Sixty small plastic cells hang from a turning ring and must be kept at 37 °C by a fixed bath of warm air. Heights count from this piece's underside, radii from the ring's axis.

- Cells hang on a 120 mm radius, 13 mm long radially and 8 mm wide. Their bottoms are at 8.8 mm; the ring's underside is at 34 mm.
- A light beam crosses radially at 270°, at 13 mm, needing 3.6 mm.
- Optics end at radius 103.4 mm inside and 146 mm outside; 6 mm of foam goes round the outside.
- A flat ring heater, radii 106 to 124 mm, is bonded underneath; it has a 16 mm cut-out round the drain fitting.
- Four pillars carry the piece at radius 131 mm, at 45° and every 90°, with 7.4 mm spigots 2.5 mm long and M4 screws.
- Cells may spill at 90°; an M8 drain fitting enters there, 5 mm long, at radius 120 mm.
- 200 a year.

The cells warm evenly only if heat spreads well round the whole circle, so I choose aluminium. At 200 a year a casting tool isn't worth it; the ring is milled from plate and anodised against spills.

It reaches from radius 104 to 136 mm and is 32 mm high, which leaves 2 mm under the turning ring. The groove is 14.5 mm wide, so the walls stand about 0.8 mm from the cells near the top: close enough to warm them through air, without touching. A 14 mm cutter fits it.

The floor is 6 mm thick. That takes the drain's 5 mm thread and leaves 2.8 mm under the cells. The drain sits where spills happen, and the beam holes start 5.2 mm above the floor, so a spill runs off before it reaches the light.

The four M4 threads, 14 mm deep, lie in the outer wall, with sockets for the spigots. They are clear of the heater.

The model, in FreeCAD:

```python
"""Trough. Its groove drains at 90 degrees, where cells may spill, so that a spill never rises to the beam.
z = 0 is its underside; TROUGH_Z and BEAM_Z count from the bench."""

import FreeCAD as App
import Part
from FreeCAD import Vector
from math import cos, radians, sin, tan

SPIGOT_D = 7.4
SPIGOT_L = 2.5
RING_R = 120
BEAM_D = 3.6
TROUGH_Z = 148
TROUGH_H = 32
TROUGH_W = 32
GROOVE_W = 14.5
TROUGH_FLOOR = 6
TROUGH_BOLT_R = 131
TROUGH_DRAIN = (0, RING_R)
BEAM_Z = 161
PITCH = {2.5: 0.45, 3: 0.5, 4: 0.7, 5: 0.8, 6: 1, 8: 1.25, 10: 1.5}


def polar(r, angle):
    return (r * cos(radians(angle)), r * sin(radians(angle)))


def circle_of(r, count, first=0):
    return [polar(r, first + 360 * k / count) for k in range(count)]


def rod(d, c0, c1, at):
    return [Part.makeCylinder(d / 2, c1 - c0, Vector(a, b, c0)) for a, b in at]


def tapped(m, c0, c1, at):
    """A blind thread from the face c0 up to c1; its core runs three pitches further."""
    return rod(m, c0, c1, at) + rod(m - PITCH[m], c1, c1 + 3 * PITCH[m], at)


def socket(c0, at):
    """Takes a spigot, in the face c0; it ends in the drill's point."""
    r = SPIGOT_D / 2 + 0.05
    floor, point = c0 + SPIGOT_L + 0.5, r / tan(radians(59))
    return rod(2 * r, c0, floor, at) + [Part.makeCone(r, 0, point, Vector(a, b, floor)) for a, b in at]


def tube(outside, inside, z0, z1):
    outer = Part.makeCylinder(outside / 2, z1 - z0, Vector(0, 0, z0))
    return outer.cut(Part.makeCylinder(inside / 2, z1 - z0, Vector(0, 0, z0)))


TROUGH_BOLTS = circle_of(TROUGH_BOLT_R, 4, 45)

trough = tube(2 * RING_R + TROUGH_W, 2 * RING_R - TROUGH_W, 0, TROUGH_H)
trough = trough.cut(tube(2 * RING_R + GROOVE_W, 2 * RING_R - GROOVE_W, TROUGH_FLOOR, TROUGH_FLOOR + TROUGH_H))
trough = trough.cut(tapped(4, 0, 14, TROUGH_BOLTS))
trough = trough.cut(socket(0, TROUGH_BOLTS))
trough = trough.cut(rod(8, 0, TROUGH_FLOOR, [TROUGH_DRAIN]))
trough = trough.cut(
    Part.makeCylinder(BEAM_D / 2, RING_R + TROUGH_W, Vector(0, 0, BEAM_Z - TROUGH_Z), Vector(0, -1, 0))
)

result = trough.removeSplitter()
Part.show(result)
```
